We need the visible top of the delivery robot's lid, white, 20 a year, out in sun and rain from -20 to 40 °C.

It continues the surface of the nose and the tail. Coordinates in mm: x aft, y from the middle, z from the ground. At y = ±155 the surface follows a line with corners (x/z/radius) -297/610/95, -70/630/2400 and 285/629/220, and runs on toward 387/505. In the middle it stands 11 mm further out, with a smooth crown between. The nose ends at x = -152, the tail begins at x = 228, and the side panels' edges lie at y = ±155. The lid swings up about x = -188, z = 600, and must not touch any of them, hot or cold.

A ribbed inner panel, from x = -138 to 218 and y = ±143, follows the surface and carries hinge, seal and lock. Your part only covers it and sheds water.

With a stiff panel underneath, this can be a plain skin: no ribs, no bosses, no holes. That makes it an easy thermoforming, from 3 mm white ABS sheet with a co-extruded ASA cap layer, over one shallow mould, trimmed at the edge. The cap layer must face the sky, as bare ABS yellows and turns brittle in the sun. The finished wall is 2.5 mm. The crown keeps rain from standing on it.

It runs from x = -148 to 225 and to y = ±154. That leaves 4 mm to the nose, where the edge turns closest to the hinge, 3 mm to the tail and 1 mm at each side. ABS grows by about 1.5 mm over the 373 mm length in 50 K, so the end gaps stay open. Half the width grows by about 0.6 mm, within the side gap.

The skin is bonded to the tops of the panel's ribs and overhangs the panel by 7 to 11 mm, so that water drips off clear of the joint.

CAD program (FreeCAD, mm):

```python
"""Lid skin."""

import FreeCAD as App
import Part
from FreeCAD import Vector

HINGE_Z = 600
SEAM_Y = 155
CROWN = 11
SEAM = [(-356, 195, 98), (240, 171, 260), (378, 263, 50), (387, 505, 80), (285, 629, 220), (-70, 630, 2400), (-297, 610, 95), (-357, 365, 500)]
PRINTED_WALL = 2.5
LID_FROM = -148
LID_TO = 225
LID_Y = 154


def outline(corners, y, grow=0):
    """A wire at y through (x, z, radius) corners, grown by so much all round."""
    points = [Vector(x, y, z) for x, z, radius in corners]
    arcs = []
    for i, (x, z, radius) in enumerate(corners):
        before = points[i] - points[i - 1]
        after = points[(i + 1) % len(points)] - points[i]
        # outward normals of the two sides that meet in this corner
        n1 = Vector(before.z, 0, -before.x).normalize()
        n2 = Vector(after.z, 0, -after.x).normalize()
        centre = points[i] - (n1 + n2) * (radius / (1 + n1.dot(n2)))
        middle = (n1 + n2).normalize()
        arcs.append([centre + n * (radius + grow) for n in (n1, middle, n2)])
    edges = []
    for i, arc in enumerate(arcs):
        edges.append(Part.Arc(*arc).toShape())
        edges.append(Part.makeLine(arc[2], arcs[(i + 1) % len(arcs)][0]))
    return Part.Wire(edges)


def band(under=0):
    """The crowned solid between the side panels, or what lies so far under its skin."""
    sections = [outline(SEAM, y, crown - under) for y, crown in ((-SEAM_Y, 0), (0, CROWN), (SEAM_Y, 0))]
    return Part.makeLoft(sections, True, False, False, 8)


def make_lid_skin():
    skin = Part.makeBox(LID_TO - LID_FROM, 2 * LID_Y, 60, Vector(LID_FROM, -LID_Y, HINGE_Z))
    return skin.common(band()).cut(band(PRINTED_WALL))


result = make_lid_skin()
Part.show(result)
```
